This shaft takes a belt's drive into the oil-filled reducer of a robot's shoulder. All positions are in mm from its inner end.

- 0 to 7: end bearing, bore 15; the shaft slides into it at assembly.
- 7.2 to 30: hub of the reducer's wave generator, bore 15, with a keyway for a 5 mm key. It also slides on, and must be kept from moving outward.
- 73 to 80: lip seal for a 20 mm shaft, holding oil in.
- 82 to 92: ball bearing 17 × 35 × 10, pressed on from the outer end.
- 97 to 113: belt pulley, bore 14, with a keyway for a 5 mm key and an M4 set screw.

It turns at up to 5,350 rpm in both directions, with peaks of about 5 N m, and reverses at every move. We need 400 a year.

The bores of the neighbours set a stepped shaft, largest where the seal runs: 15, 20, 17 and 14 mm. It is turned from bright C45 bar. Stress is no problem: at the 14 mm end, 5 N m gives 16 × 5,000 / (π × 14³) = 9 MPa before the keyway. The belt also bends the shaft: on the pulley's 60.5 mm pitch circle, 5 N m is a pull of 165 N. Twice that, to allow for the belt's tension, acts 18 mm beyond the middle of the ball bearing and gives 32 × 330 × 18 / (π × 17³) = 12 MPa there. C45 is chosen because it can be hardened locally.

The 20 mm length is induction hardened and plunge ground where the lip runs, since a soft or spiral-turned track would soon leak at 5,350 rpm. Its inner end is the shoulder that keeps the wave generator against the end bearing, with 0.2 mm of play. Its outer end locates the ball bearing.

The 15 and 14 mm ends are 0.02 mm undersize, so that bearing, generator and pulley slide on. The end bearing's inner ring turns under the belt's pull, so a weak retaining compound keeps it from creeping on the shaft. The 17 mm seat is 0.01 mm oversize for a light press.

Two milled pockets hold 5 × 5 × 14 keys, which take the reversing torque. A 0.5 mm flat under the pulley gives its set screw a seat, and the screw only stops sliding.

CAD program (CadQuery, mm):

```python
"""Input shaft, along Z. Its inner end lies at Z = -10, so a position from that end is Z + 10."""

import cadquery as cq

LEAD_IN = 0.5
LIGHT_GRIP = 0.01  # of a k5 journal, and of a small bearing's seat
REDUCER_RING, REDUCER_PROUD = 50, 2
GENERATOR_HUB = (26, 23)
HUB_FACE = 49
PULLEY_BEARING = ("6003", 17, 35, 10)
PULLEY_BEARING_AT = 72
END_BEARING = ("6902", 15, 28, 7)
OIL_SEAL = (20, 30, 7)
PULLEY_FACE = 16
PULLEY_BORE = 14
KEY = {14: (5, 2), 15: (5, 2)}  # DIN 6885: width, and height above the shaft
KEY_LENGTH = 14
FLAT = 0.5
SHAFT_PLAY = 0.02
PULLEY_LEVEL = 87

ARM_RING_SEAT = HUB_FACE - REDUCER_PROUD - REDUCER_RING


def key_pocket(d, level):
    """A key's pocket on -X of a shaft, with its length along the shaft."""
    wide, high = KEY[d]
    floor = cq.Plane(origin=(wide - high - d / 2, 0, level), xDir=(0, 0, 1), normal=(-1, 0, 0))
    return cq.Workplane(floor).slot2D(KEY_LENGTH, wide).extrude(wide)


INPUT_SHAFT_ENDS, GENERATOR_END = (ARM_RING_SEAT - END_BEARING[3], PULLEY_LEVEL + PULLEY_FACE), ARM_RING_SEAT + GENERATOR_HUB[1]
INPUT_SHAFT_KEYS = [(END_BEARING[1], GENERATOR_END - 10), (PULLEY_BORE, PULLEY_LEVEL + PULLEY_FACE / 2)]


def input_shaft_profile():
    """The wave generator lies between the shaft's shoulder and the end bearing; the oil seal runs on the thickest part."""
    (z0, z1), c, body = INPUT_SHAFT_ENDS, LEAD_IN, OIL_SEAL[0] / 2
    tail = (END_BEARING[1] - SHAFT_PLAY) / 2
    journal = (PULLEY_BEARING[1] + LIGHT_GRIP) / 2
    nose = (PULLEY_BORE - SHAFT_PLAY) / 2
    return [
        (0, z0), (tail - c, z0), (tail, z0 + c), (tail, GENERATOR_END),
        (body, GENERATOR_END), (body, PULLEY_BEARING_AT - 1.5), (body - c, PULLEY_BEARING_AT),
        (journal, PULLEY_BEARING_AT), (journal, PULLEY_LEVEL - c), (journal - c, PULLEY_LEVEL),
        (nose, PULLEY_LEVEL), (nose, z1 - c), (nose - c, z1), (0, z1),
    ]


shaft = cq.Workplane("XZ").polyline(input_shaft_profile()).close().revolve(360, (0, 0), (0, 1))

# The flat that a set screw bears on
flat = (
    cq.Workplane("XY")
    .box(FLAT + 1, PULLEY_BORE, PULLEY_FACE, centered=(False, True, False))
    .translate((PULLEY_BORE / 2 - FLAT, 0, PULLEY_LEVEL + 1))
)
shaft = shaft.cut(flat)

for key in INPUT_SHAFT_KEYS:
    shaft = shaft.cut(key_pocket(*key))

result = shaft
```
